- Lid of a robot vacuum's dust cup; it holds the filter and comes off by hand for emptying.
- Datum: the cup's rim, z up; y forward from the wheel axle.
- Cup: outside x ±92.3, y −36 to 39.4; wall 3 mm. A foam seal on the rim is 2.2 mm high when squeezed and pushes back with about 12 N.
- Cup's barbs: one per side at y 0, undersides at z −11.8, tips at x ±97.8, 3 mm high, up to 10.1 mm wide.
- Dusty air enters at the front, 60 mm wide, over a ramp whose crest is at y 25, z −6.3. It must not blow straight at the filter.
- Filter: 164 × 36 × 8 mm, centred at y −8, changed from below; 1.1 kPa across it.
- A hood with the cup's outline and 3 mm walls is welded on top. A rib on each of its sides, at y 0, reaches out to x ±95.5 and stops the pressed catch.
- Surrounding walls: x ±101.
- 100,000 a year.

The frame must hold 12 N of foam shut and still open with two fingers. Each side has a rocking catch, 22 mm wide and 1.7 mm thick, with a window that the barb hooks into by 0.8 mm. It hangs on two webs, 1.4 mm thick and 4.5 mm long. Pressing its upper half against the hood's rib turns it about 5.5° and swings the lower half 1.5 mm out, clear of the barb. The webs then strain by 0.096 × 0.7 / 4.5 = 1.5%, which ABS stands. That makes the catches part of the moulding, with no springs or pins.

The plate is 2 mm thick. The filter's pocket is 0.3 mm smaller than the filter, so it grips and seals the felt rim. A grid of four openings above takes the air's push, 1.1 kPa × 164 × 36 = 6.5 N.

A three-sided baffle, 72 mm wide, hangs 16 mm below the plate behind the ramp and turns the air down. Ribs lead the frame into the cup, and a low tongue on top locates the hood for welding.

The part in build123d (millimetres):

```python
"""Filter frame. It closes the cup, carries the filter and turns the incoming air down. At each end a catch rocks on two webs: 8 N on its upper half frees the cup. Here z counts from the floor under the robot; the cup's rim lies at 41.3."""

import math
from build123d import *

SHELL = 3  # thickness of the robot's floor
DRAFT = 1
LEAST_DRAFT = 0.6
FAR = 200  # beyond the robot
FLOOR_Z = 8
PAN_TOP = FLOOR_Z + SHELL
CHAMBER_REAR = -36
CHAMBER_FRONT = 36
CHAMBER_WALL = 2.5
SLANT = 11.5
BIN_Z = PAN_TOP + CHAMBER_WALL
BIN_RIM = 43.5
BIN_HALF = 92
BIN_WALL = 3
SEAL_GAP = 2.2
CATCH_GAP = 4.5
CATCH_T = 1.7
CATCH_HALF = 11
CATCH_TOP = 60
WEB_T, WEB_HALF, GUIDE_RIB_Y = 1.4, 4, 19
FILTER, FILTER_Y = (164, 36, 8), -8


def tan(degrees):
    return math.tan(math.radians(degrees))


def wall_y(z, inset=0):
    """Where the slanted front of the bin chamber lies at that height."""
    return CHAMBER_FRONT + (z - BIN_Z) * tan(SLANT) - inset / math.cos(math.radians(SLANT))


def drafted(sketch, z0, z1, draft=DRAFT):
    """A sketch drawn from z0 to z1, narrowing on the way."""
    body = Solid.extrude(Pos(0, 0, z0) * sketch.face(), (0, 0, z1 - z0))
    return body.draft(body.faces().sort_by(Axis.Z)[1:-1], Plane((0, 0, z0), z_dir=(0, 0, z1 - z0)), draft) if draft else body


def prism(points, z0, z1, r=0, draft=DRAFT):
    with BuildSketch() as plan:
        Polygon(*points, align=None)
        if r:
            fillet(plan.vertices(), r)
    return drafted(plan.sketch, z0, z1, draft)


def pad(x0, x1, y0, y1, z0, z1, r=0, draft=DRAFT):
    return prism([(x0, y0), (x1, y0), (x1, y1), (x0, y1)], z0, z1, r, draft)


def block(x0, x1, y0, y1, z0, z1, r=0):
    return pad(x0, x1, y0, y1, z0, z1, r, 0)


def centred(x, y, size, z0, z1, r=0, draft=0):
    return pad(x - size[0] / 2, x + size[0] / 2, y - size[1] / 2, y + size[1] / 2, z0, z1, r, draft)


def round_roof(body, r):
    return body.fillet(r, body.faces().sort_by(Axis.Z)[-1].edges())


def rooted(body, z, r, way=1):
    """A wall or boss with a fillet round its root, on a patch of the level face at z that it rises or hangs from."""
    box = body.bounding_box()
    patch = centred(box.center().X, box.center().Y, (box.size.X + 2 * r + 1, box.size.Y + 2 * r + 1), z - way * 0.5, z)
    standing = (body + patch).solid()
    face = standing.faces().filter_by(Plane.XY).filter_by_position(Axis.Z, z - 0.01, z + 0.01)[0]
    return standing.fillet(r, face.inner_wires()[0].edges())


def both(solids):
    """These and their mirror images on the left."""
    return [*solids, *(s.mirror(Plane.YZ) for s in solids)]


CUT = Mode.SUBTRACT


def wedge(half, rear, inset, z0, z1, r, flare=LEAST_DRAFT, rear_flare=LEAST_DRAFT, bevel=0):
    """A tub whose front lies inset behind the chamber's slanted wall; half and rear hold at the bin's floor. The edge at z0 may be bevelled."""
    with BuildPart() as body:
        for z, less in [(z0, bevel), (z0 + math.copysign(bevel, z1 - z0), 0), (z1, 0)][not bevel :]:
            with BuildSketch(Plane.XY.offset(z)):
                back, front = rear - (z - BIN_Z) * tan(rear_flare), wall_y(z, inset)
                with Locations((0, (back + front) / 2)):
                    RectangleRounded(2 * (half + (z - BIN_Z) * tan(flare) - less), front - back - 2 * less, r - less)
        loft(ruled=True)
    return body.part


BIN_REAR = CHAMBER_REAR + 0.3
BARB_Z = BIN_RIM - 14
CUP_RIM = BIN_RIM - SEAL_GAP
BIN_SIDE, RIM_GROW = BIN_HALF + (BIN_RIM - BIN_Z) * tan(LEAST_DRAFT), (CUP_RIM - BIN_Z) * tan(LEAST_DRAFT)
RIM_Y = BIN_REAR - RIM_GROW, wall_y(CUP_RIM, SEAL_GAP)
CATCH_X = BIN_SIDE + CATCH_GAP


def latch_windows():
    return both([block(CATCH_X, CATCH_X + 3, -5.3, 5.3, BARB_Z - 0.15, BARB_Z + 3.6)])


top, side = BIN_RIM + 2, BIN_SIDE
baffle_y = FILTER_Y + FILTER[1] / 2 + 4
with BuildPart() as frame:
    add(wedge(BIN_HALF, BIN_REAR, SEAL_GAP, BIN_RIM, top, 11))
    tongue = lambda t: block(t - side, side - t, BIN_REAR + t + 0.1, wall_y(top, SEAL_GAP + t), top, top + 1.2, 11.2 - t)  # it locates the cover
    add(tongue(BIN_WALL + 0.15) - tongue(BIN_WALL + 1.35))
    add(rooted(round_roof(centred(0, FILTER_Y, (FILTER[0] + 3.9, FILTER[1] + 3.9), top - 1, BIN_RIM + FILTER[2] + 1.6, 2.5, DRAFT), 2.2), top, 1))
    baffle = centred(0, baffle_y + 14, (72, 29.8), top - 1, BIN_RIM - 16, 4, LEAST_DRAFT) - centred(0, baffle_y + 16, (68.2, 30), BIN_RIM - 17, top, 2.4, LEAST_DRAFT)
    add(rooted(baffle & pad(-FAR, FAR, 0, baffle_y + 16, top, 0, 0, LEAST_DRAFT), BIN_RIM, 1, -1))
    add(both([pad(CATCH_X, CATCH_X + CATCH_T, -CATCH_HALF, CATCH_HALF, top, end, 0, LEAST_DRAFT) for end in (CATCH_TOP, BARB_Z - 4)]))
    add(both([block(side - 1, CATCH_X + 0.5, *sorted((way * WEB_HALF, way * (CATCH_HALF - 0.2))), top - WEB_T, top) for way in (-1, 1)]))
    within = wedge(BIN_HALF - BIN_WALL - 0.1, BIN_REAR + BIN_WALL + 0.1, SEAL_GAP + BIN_WALL + 0.1, CUP_RIM - 5, top, 11 - BIN_WALL, bevel=1)
    ribs = [(84.5, BIN_HALF, y - 0.8, y + 0.8) for y in (-GUIDE_RIB_Y, GUIDE_RIB_Y)] + [(59.2, 60.8, *span) for span in ((BIN_REAR, BIN_REAR + 7), (RIM_Y[1] - 8, RIM_Y[1] - BIN_WALL - 0.1))]
    add(both([pad(*rib, top - 1, CUP_RIM - 6) & within for rib in ribs]))  # they lead it into the cup
    add([round_roof(centred(0, FILTER_Y, (FILTER[0] - 0.3, FILTER[1] - 0.3), BIN_RIM - 0.1, BIN_RIM + FILTER[2], 1, DRAFT), 0.8), *latch_windows()], mode=CUT)
    with Locations((0, FILTER_Y)):
        with GridLocations(FILTER[0] / 4 - 0.6, 0, 4, 1):
            add(centred(0, 0, (FILTER[0] / 4 - 3.4, FILTER[1] - 5), BIN_RIM, 60, 1), mode=CUT)

result = frame.part
```
